- Covers the turning shoulder of a desktop robot arm. Origin on the turning axis, y back; the shoulder axis is at z 165.
- The fixed base below ends at z 130.
- A metal yoke carries it: floor at z 137 with M3 threads at (15.5, −26) and (±14, 46); cheeks from x ±24.5 to ±27.5, y −36.5 to 55, up to z 196.3.
- A 5 mm gearbox plate stands outside each cheek: x ±27.5 to ±32.5, y −35 to 65, z 140.5 to 189.5, its upper front corner rounded by 8.
- The yoke's own screws at (±12.7, ±12.7) must be reachable with the housing on.
- The linkage, 48 wide, swings between the cheeks and out to the front, down to z 150. Its leads drop at x ±5, y 35 to 39.
- Two motor covers snap in from the sides: 89.9 × 52.8, corners 6, from y −22.8, centred on z 165. Their hooks catch at x ±43.2.
- Two stepper motors warm the inside.
- 1,500 a year.

A thin shell has to wrap the yoke, yet leave a wide slot for the linkage. It is one ABS moulding with 2 mm walls.

The slot is 48.6 mm wide, with its floor at z 147. A 2 mm side wall would lie from x 24.3 to 26.3, where the cheeks stand. So the wall is left out along the cheeks, and they close the slot themselves. The edges of these gaps lean by 3°, because core and cavity shut against each other there.

The front wall stands at y −43.8. At −43.3 it would clear the upper front corners of the gearbox plates by less than 0.1 mm, which a moulding of this size cannot hold; the 0.5 mm further forward makes the gap just over 0.5 mm.

Three posts reach down to the yoke's floor. The screw heads sink into them, 2 mm above the metal. An opening of 36 × 33 mm in the slot's floor passes the leads and gives access to the rear yoke screws; two 6.5 mm holes let a key reach the front ones.

The side windows match the motor covers, whose hooks catch behind the wall. But the wall leans: its inner face is at x 43.2 above the window, and a plain wall's would be at 43.9 below it, where the lower hooks would have 0.7 mm of play and the covers could rattle. So below each window the wall is 0.6 mm thicker on the inside, down to the rim; its face at x 43.3 leaves these hooks 0.1 mm. The thicker part keeps between the window's rounded corners: under the wall beside them it would hold the core. Fourteen slits at the back let warm air out.

CAD program (build123d, mm):

```python
"""Turntable housing."""

import functools
import math
from build123d import *

DRAFT, SHUT_OFF = 0.7, 3  # on moulded walls, and on faces where the mould shuts
CLEAR_M3 = 3.4
SIDES = (1, -1)


def sin(a):
    return math.sin(math.radians(a))


def cos(a):
    return math.cos(math.radians(a))


def tan(a):
    return math.tan(math.radians(a))


def polar(r, a, about=(0, 0)):
    return about[0] + r * cos(a), about[1] + r * sin(a)


def corners(*points):
    """A polygon of (x, y) or (x, y, corner radius) as a sketch: the circles, anticlockwise, that its outline wraps."""
    points = [(*p, 0)[:3] for p in points]
    if sum(a[0] * b[1] - a[1] * b[0] for a, b in zip(points, points[1:] + points[:1])) < 0:
        points.reverse()
    circles = []
    for a, (x, y, r), b in zip(points[-1:] + points, points, points[1:] + points[:1]):
        u, v = Vector(a[0] - x, a[1] - y).normalized(), Vector(b[0] - x, b[1] - y).normalized()
        centre = Vector(x, y) + (u + v) * (r / abs(u.cross(v).Z)) if r else Vector(x, y)
        circles.append((centre.X, centre.Y, math.copysign(r, v.cross(u).Z)))
    return circles


def mirrored(*points):
    """A polygon that is symmetric about the x axis, from its upper half."""
    return corners(*points, *[(x, -y, *r) for x, y, *r in reversed(points)])


def rect(x0, x1, y0, y1, r=0):
    return corners((x0, y0, r), (x1, y0, r), (x1, y1, r), (x0, y1, r))


def ring_of(count, r, start=0, about=(0, 0)):
    return [polar(r, start + 360 * k / count, about) for k in range(count)]


def outline(circles, inset=0.0):
    """The face inside tangents and arcs round the circles (a negative radius is a hollow), moved in by inset."""
    if len(circles) == 1:
        x, y, r = circles[0]
        return Face(Wire([Edge.make_circle(r - inset, Plane((x, y, 0)))]))
    normals = [math.degrees(math.atan2(b[1] - a[1], b[0] - a[0]) - math.acos((a[2] - b[2]) / math.dist(a[:2], b[:2]))) for a, b in zip(circles, circles[1:] + circles[:1])]
    arcs = []
    for (x, y, r), enter, leave in zip(circles, normals[-1:] + normals, normals):
        sweep = (leave - enter) % 360 if r > 0 else -((enter - leave) % 360) if r < 0 else (leave - enter + 180) % 360 - 180
        kept = max(r - inset, 0.2) if r > 0 else min(r - inset, -0.2) if r < 0 else 0
        centre = polar((r - inset - kept) / cos(sweep / 2), enter + sweep / 2, (x, y)) if kept != r - inset else (x, y)
        arcs.append([polar(kept, enter + sweep * f, centre) for f in ((0, 0.5, 1) if kept else (0,))])
    edges = []
    for arc, following in zip(arcs, arcs[1:] + arcs[:1]):
        edges += [Edge.make_three_point_arc(*arc)] if len(arc) > 1 else []
        edges.append(Edge.make_line(arc[-1], following[0]))
    return Face(Wire(edges))


def lofted(levels, on=Plane.XY):
    """A ruled loft through (sketch, height, inset)."""
    return Solid.make_loft([outline(sketch, inset).outer_wire().moved(on.location * Pos(0, 0, z)) for sketch, z, inset in levels], ruled=True)


def slab(sketch, z0, z1, draft=0.0, inset=0.0, on=Plane.XY):
    """The sketch extruded from z0 to z1, narrowing by the draft angle on the way."""
    if draft:
        return lofted([(sketch, z0, inset), (sketch, z1, inset + abs(z1 - z0) * tan(draft))], on)
    return Solid.extrude(outline(sketch, inset).moved(on.location * Pos(0, 0, z0)), on.z_dir * (z1 - z0))


def rims(shape, *heights):
    """The edges that lie level at these heights."""
    return [e for e in shape.edges() for z in heights if all(abs((e @ f).Z - z) < 1e-3 for f in (0, 0.5, 1))]


def block(x0, x1, y0, y1, z0, z1):
    return slab(rect(x0, x1, y0, y1), z0, z1)


def rod(d, z0, z1, at=(0, 0), draft=0.0, on=Plane.XY):
    return slab([(*at, d / 2)], z0, z1, draft, on=on)


def rods(d, z0, z1, points, draft=0.0, on=Plane.XY):
    return [rod(d, z0, z1, at, draft, on) for at in points]


def spun(*profile, at=(0, 0), on=Plane.XY):
    """A profile of (radius, height) or (radius, height, corner radius), revolved."""
    face = outline(corners(*profile)).moved(Plane.XZ.location)
    return Solid.revolve(face, 360, Axis.Z).moved(on.location * Pos(*at))


def bosses(d, tip, root, points, r, draft=DRAFT):
    """Drafted posts, d across at the tip, that flare with the radius r into the wall whose face is at root."""
    foot, sunk = d / 2 + abs(root - tip) * tan(draft), root + math.copysign(0.5, root - tip)
    return [spun((0, tip), (d / 2, tip), (foot, root, r), (foot + r + 0.1, root), (foot + r + 0.1, sunk), (0, sunk), at=at) for at in points]


def listed(shapes):
    return [s for item in shapes for s in (item if isinstance(item, list) else [item])]


def join(*shapes):
    add(listed(shapes))


def cut(*shapes):
    add(listed(shapes), mode=Mode.SUBTRACT)


ALONG_X = Plane.YZ  # sketch in (y, z), height x
ALONG_Y = Plane.XZ  # sketch in (x, z), height -y
SHOULDER = (-20, 165)  # y, z; this y is from the middle of the arm's base and is not used: from the turning axis it is 0
YOKE_Z = 133
YOKE_T = 4
YOKE_SCREWS = ring_of(4, 18, 45)
TURRET_Z, TURRET_TOP, TURRET_HALF, TURRET_FRONT, TURRET_BACK, TURRET_ARC, TURRET_WALL = 131, 199, 46, -43.8, 84.3, 100, 2
SLOT_Z, SLOT_BACK, YOKE_SPAN = 147, 70, (-36.5, 55)
CHEEK_ROOM = (21.8, 35, -38.2, 59.2)
WINDOW = (-23, 67.3, 26.6)  # front, back, half height
HOOK_FACE = 43.3  # x of the wall's inner face under the windows, where the covers' lower hooks catch
TURRET_SCREWS = [(15.5, -26), (14, 46), (-14, 46)]


@functools.cache
def turret_skin(t):
    lean = (TURRET_TOP - TURRET_Z) * tan(DRAFT)
    top, low = TURRET_TOP - max(t, 0), TURRET_Z - max(t, 0)
    end = lambda y, edge: spun((0, low), (TURRET_ARC - t, low), (TURRET_ARC - lean - t, top, edge - t), (0, top), at=(0, y))
    sides = slab(mirrored((low - 5, TURRET_HALF - t + 5 * tan(DRAFT)), (top + 5, TURRET_HALF - lean - t - 5 * tan(DRAFT))), -100, 100, on=Plane(origin=(0, 0, 0), x_dir=(0, 0, 1), z_dir=(0, 1, 0)))
    solid = (end(TURRET_FRONT + TURRET_ARC, 18) & sides & end(TURRET_BACK - TURRET_ARC, 7)).solid()
    flanks = solid.faces().sort_by(Axis.X)
    return solid.fillet(4.5 - t, [e for f in (flanks[0], flanks[-1]) for e in f.edges() if e.center().Z > low + 1])


def arm_slot(t):
    solid = slab(corners((-24.3, -60), (24.3, -60), (24.3, SLOT_BACK, 14), (-24.3, SLOT_BACK, 14)), SLOT_Z - t, 205, -DRAFT, -t)
    return solid.fillet(TURRET_WALL / 2 + t, [e for e in rims(solid, SLOT_Z - t) if e.center().Y > -59])


def cheek_rooms():
    """Where the yoke's cheeks stand in for the slot's side walls. The core shuts on the cavity there, so every edge of these windows leans."""
    return [slab(rect(*sorted((s * CHEEK_ROOM[0], s * CHEEK_ROOM[1])), *CHEEK_ROOM[2:]), SLOT_Z - 5, TURRET_TOP - TURRET_WALL, SHUT_OFF) for s in SIDES]


def drive_window(side):
    return slab(rect(WINDOW[0], WINDOW[1] + 0.3, SHOULDER[1] - WINDOW[2], SHOULDER[1] + WINDOW[2], 6), side * 42, side * 70, on=ALONG_X)


def hook_seats():
    """The thicker wall under each window, down to the rim. It keeps between the window's corners, so that the core can leave downward; the window trims its top."""
    return [slab(rect(*sorted((s * HOOK_FACE, s * 45)), WINDOW[0] + 7, WINDOW[1] - 7), SHOULDER[1] - WINDOW[2] + 1, TURRET_Z + 2.8, DRAFT) for s in SIDES]


def turret_vents():
    return [slab(rect(*sorted((s * 27, s * 39)), z - 1, z + 1, 0.8), -71, -110, on=ALONG_Y) for s in SIDES for z in range(147, 188, 6)]


seat = YOKE_Z + YOKE_T
room = turret_skin(TURRET_WALL).cut(arm_slot(TURRET_WALL).cut(*cheek_rooms())).solid()
creases = [e for e in rims(room, TURRET_TOP - TURRET_WALL) if abs(e.center().X) < 28 and YOKE_SPAN[1] + 2 < e.center().Y < SLOT_BACK + 4]
with BuildPart() as housing:
    join(turret_skin(0), turret_skin(-1.5) & block(-60, 60, -60, 100, TURRET_Z, TURRET_Z + 2.8))
    cut(room.fillet(TURRET_WALL / 2, creases))
    cut(arm_slot(0))
    join(bosses(9.6, seat, SLOT_Z - TURRET_WALL, TURRET_SCREWS, TURRET_WALL / 2), hook_seats())
    cut(rods(6.4, seat + 2, SLOT_Z + 1, TURRET_SCREWS, -DRAFT), rods(CLEAR_M3, seat, seat + 2, TURRET_SCREWS), slab(rect(-18, 18, 8, 41, 5), 140, 150))
    cut(rods(6.5, 140, 150, YOKE_SCREWS[2:]))  # a key reaches the yoke's front screws here
    cut([drive_window(s) for s in SIDES], turret_vents())

result = housing.part
```
